When a gripper's rake swings open, a polyurethane bumper on an M8 stud catches it, and this part holds the bumper on the side of an aluminium beam; 1200 are needed a year, for a flour mill. The beam's side is 60 mm high and has two lengthwise slots, 30 mm apart, for M6 nuts. From that side the bumper's axis runs parallel at 58.75 mm and is tilted 36° from square to the slots, and the rake leans on each bumper with about 250 N every cycle.

An angle of bent sheet does this: one leg on the beam, the other square to the bumper. I laser-cut 3.04 mm 304, bend it once at a 4 mm inner radius and drill it afterwards, so the bend does not shift the holes.

The whole bracket sits tilted by 36°. Its two screw holes are 51 mm apart, and 51 × sin 36° = 30 mm, so one screw falls in each slot. That fixes the tilt without a gauge, and the bracket can still slide along the beam.

The upright leg is 66 mm wide and 74.75 mm high, with a 9 mm hole for the stud. From the bend to the stud are 52 mm, so 250 N give 13 N m over 102 mm³, or 127 MPa. The foot is weaker across its two 6.6 mm screw holes: there the lever is 57 mm and 52.8 mm of width are left, so 14.3 N m over 81 mm³ give 176 MPa. The 304 yields at 205 MPa, which the foot reaches at about 290 N. That bears the steady push, but leaves only 16% for a blow; the real one depends on how the cylinder is throttled and is to be tested. Above 290 N the bracket needs thicker sheet.

CAD program (build123d, mm):

```python
"""Stop bracket."""

import math
from dataclasses import dataclass
from functools import cache
from build123d import *

BEAM_WIDE = 30
BEAM_AT = 95
TINE_PITCH = 67.5
SWING_AT = 2.5 * TINE_PITCH
SHEET = 3.04
BEND_RADIUS = 4
STOP_HOLES = 51
PITCH = {3: 0.5, 4: 0.7, 5: 0.8, 6: 1.0, 8: 1.25, 10: 1.5, 12: 1.75, 16: 2.0}
TAP_DRILL = {3: 2.5, 4: 3.3, 5: 4.2, 6: 5.0, 8: 6.8, 10: 8.5, 12: 10.2, 16: 14.0}
CLEAR = {3: 3.4, 4: 4.5, 5: 5.5, 6: 6.6, 8: 9.0, 10: 11.0, 12: 13.5, 16: 17.5}
SINK = {4: 8, 5: 9.525, 6: 11.113, 8: 14.287, 10: 17.5, 12: 19.5}


def at(x, y, z, up=1):
    """A plane across Z through a point, looking up (1) or down (-1)."""
    return Plane((x, y, z), (1, 0, 0), (0, 0, up))


def outline(points, plane=Plane.XY):
    """A face through corners (x, y) or (x, y, radius); a negative radius is a chamfer."""
    corners, runs = [Vector(*p[:2]) for p in points], []
    for k, (point, corner) in enumerate(zip(points, corners)):
        a, b = (corners[k - 1] - corner).normalized(), (corners[(k + 1) % len(points)] - corner).normalized()
        radius, half = point[2] if len(point) > 2 else 0, math.radians(a.get_angle(b)) / 2
        back = radius / math.tan(half) if radius > 0 else -radius
        middle = [corner + (a + b).normalized() * (radius / math.sin(half) - radius)] if radius > 0 else []
        runs.append([corner + a * back, *middle, corner + b * back] if radius else [corner])
    edges = []
    for run, following in zip(runs, runs[1:] + runs[:1]):
        if len(run) > 1:
            edges.append(Edge.make_three_point_arc(*run) if len(run) == 3 else Edge.make_line(*run))
        edges.append(Edge.make_line(run[-1], following[0]))
    face = Face(Wire(edges))
    return plane.from_local_coords(face if face.normal_at().Z > 0 else -face)


def profile(points):
    """Half a round piece's section, as (radius, z), to be revolved about Z."""
    return outline(points, Plane.XZ)


def spun(points, plane=Plane.XY):
    return plane.from_local_coords(Solid.revolve(profile(points), 360, Axis.Z))


@dataclass(frozen=True)
class Holes:
    """Holes under a face: drilled, reamed or tapped (d is then the thread), through or blind, with a counterbore (diameter, depth) or a lead-in."""
    name: str
    plane: Plane
    points: list
    d: float
    depth: float
    how: str = "drill"
    through: bool = False
    sink: tuple = None
    lead: float = 0

    @property
    def drilled(self):
        """How deep the drill's full diameter goes."""
        return self.depth + (0 if self.through else {"tap": 2 * PITCH.get(self.d, 0), "ream": 1.5, "drill": 0}[self.how])

    def solids(self):
        pilot = TAP_DRILL[self.d] if self.how == "tap" else self.d - 0.2 * (self.how == "ream")
        mouth = [(self.d / 2 + self.lead, 0), (self.d / 2, -self.lead)] if self.lead else [(self.d / 2, 0)]
        points = [(0, 0), (self.sink[0] / 2, 0), (self.sink[0] / 2, -self.sink[1]), (self.d / 2, -self.sink[1])] if self.sink else [(0, 0), *mouth]
        points.append((self.d / 2, -self.depth))
        if self.drilled > self.depth:
            points += [(pilot / 2, -self.depth), (pilot / 2, -self.drilled)]
        points.append((0, -self.drilled - (0 if self.through else 0.182 * pilot)))
        return [spun(points, self.plane.shift_origin(self.plane.from_local_coords(p))) for p in self.points]

    def places(self):
        """Where the screws' heads bear."""
        return [self.plane.location * Pos(*p, -self.sink[1] if self.sink else 0) for p in self.points]


def clearance(name, plane, points, thread, depth, sunk=0):
    return Holes(name, plane, points, CLEAR[thread], depth, through=True, sink=(SINK[thread], sunk) if sunk else None)


def machine(cuts):
    """Takes the machined features out of the part that is being built."""
    for cut in cuts:
        add(cut.solids(), mode=Mode.SUBTRACT)


def one(builder):
    """The builder's single solid, about its own origin."""
    (solid,) = builder.part.solids()
    return solid


def angle_bracket(foot, high, wide, holes, thick=SHEET, radius=BEND_RADIUS, slots=()):
    """A bent sheet: its foot lies on z = 0 toward +Y, its other leg stands at y = 0."""
    with BuildPart() as bracket:
        extrude(outline([(0, 0, radius + thick), (foot, 0), (foot, thick), (thick, thick, radius), (thick, high), (0, high)], Plane.YZ), wide / 2, both=True)
        for slot in slots:
            extrude(slot, thick, mode=Mode.SUBTRACT)
        machine(holes)
    return one(bracket)


STOP_BRACKET = (28, SWING_AT - BEAM_AT - BEAM_WIDE / 2 + 16, 66)
STOP_SCREWS_AT = 16


def stop_bracket_cuts():
    return [clearance("beam screws", at(0, STOP_SCREWS_AT, SHEET), [(x * STOP_HOLES / 2, 0) for x in (-1, 1)], 6, SHEET),
            clearance("bumper", Plane((0, 0, STOP_BRACKET[1] - 16), (1, 0, 0), (0, -1, 0)), [(0, 0)], 8, SHEET)]


@cache
def make_stop_bracket():
    return angle_bracket(*STOP_BRACKET, stop_bracket_cuts())


result = make_stop_bracket()
```
